We need the upright of a robot's pedestal, 500 a year. Heights are from the floor. It stands on a floor plate whose top is at 30 mm, with a bore of 760 and anchors on a 1,080 circle that need room for a socket. It carries a head plate, 930 across with a bore of 600, whose underside is at 1,253 mm. Eight M24 threads go through the head plate on an 800 circle, and must stay open below.

A cable loop hangs inside, down to 330 mm above the floor and up to 265 mm off the centre. The robot puts 19 kN straight down on the column, tilts it with up to 31 kN m and twists it with 12.3 kN m. The hall is damp and gets splashed.

The column is a plain length of S235 pipe, 864 mm outside with a 10 mm wall, sawn square to 1,223 mm, which is the distance between the two plates. It is painted after welding.

The bolts set the diameter. The M24 threads reach out to 824 mm across, and the bore of 844 passes them with 10 mm to spare on each side. The wall thus stands close to the bolts, and the head plate is hardly bent between them. Outside, the head plate overhangs by 33 mm, which leaves a ledge for the weld, and the anchors stand 108 mm from the wall.

Strength is no issue: 31 kN m on a section modulus of 5.66 million mm³ gives 5.5 MPa, and the twist adds about 1 MPa of shear. The pipe is open all the way, so the cable loop hangs free, and no ribs are needed.

The part in CadQuery (millimetres):

```python
"""Column. z = 0 is its lower end, on the floor plate, 30 mm above the floor."""

import cadquery as cq

PEDESTAL_H = 1300
COLUMN_D, COLUMN_WALL = 864, 10  # 34 inch pipe
HEAD_PLATE_T = 47
FLOOR_PLATE_T = 30

COLUMN_H = PEDESTAL_H - FLOOR_PLATE_T - HEAD_PLATE_T
bore = COLUMN_D - 2 * COLUMN_WALL

result = cq.Workplane("XY").circle(COLUMN_D / 2).circle(bore / 2).extrude(COLUMN_H)
```
